A small steel leadscrew runs in a 1 x 3 x 1 mm ball bearing, and something has to hold the bearing's inner ring against the screw's shoulder. That's this part. It carries up to 3.2 N of thrust and spins with the screw at up to 12,500 rpm.

From the bearing's rear face, going back: the screw has a knurled band to 0.85 mm, core 0.86 and crests 0.94 mm in diameter. From 0.95 mm a plain tail of 0.82 mm follows, and the screw ends at 2.65 mm. The inner ring is 1.6 mm outside with a 1.0 mm bore; the fixed outer ring begins at 1.7 mm. The frame wall surrounds the first 0.6 mm with a 2.4 mm hole.

The part goes on last, from behind, with the screw's far tip on an anvil. The slender screw, 24 mm from anvil to bearing with a 1.15 mm core, must not buckle. 50,000 a year.

It must touch the turning ring, miss the fixed one and go on without bending the screw.

The nose is 1.5 mm in diameter and 0.25 mm long, so it bears on the inner ring only. Behind it a short cone opens to 1.9 mm, which leaves 0.25 mm a side in the frame's hole.

The bore is 0.85 mm straight through. It slips over the 0.82 mm tail first, which lines it up, and then the 0.94 mm crests bite. With a 0.05 mm chamfer at the mouth, the grip is only 0.8 mm long. That is deliberate: the steel screw buckles at about 280 N by Euler's formula, and a longer grip would push the press force toward that. The 2.1 mm length gives the tail something to guide.

It is all round and has one hole, so it is turned and drilled from C360 brass bar in one holding. That keeps nose and bore true to each other.

The model, in build123d:

```python
"""Retaining bush."""

from build123d import *

BUSH_D, BUSH_L, BUSH_NOSE_D, BUSH_NOSE_L, BUSH_CHAMFER = 1.9, 2.1, 1.5, 0.25, 0.05
BUSH_BORE = 0.85  # drilled; it grips the knurl over 0.8 only, so that pressing it on can't buckle the screw

with BuildPart() as bush:
    with BuildSketch(Plane.XZ):
        flank = (BUSH_D - BUSH_NOSE_D) / 2
        Polygon((0, 0), (BUSH_NOSE_D / 2, 0), (BUSH_NOSE_D / 2, BUSH_NOSE_L), (BUSH_D / 2, BUSH_NOSE_L + flank), (BUSH_D / 2, BUSH_L), (0, BUSH_L), align=None)
    revolve(axis=Axis.Z)
    Hole(BUSH_BORE / 2)
    chamfer(bush.edges().group_by(Axis.Z)[0].sort_by(SortBy.RADIUS)[0], BUSH_CHAMFER)

result = bush.part
```
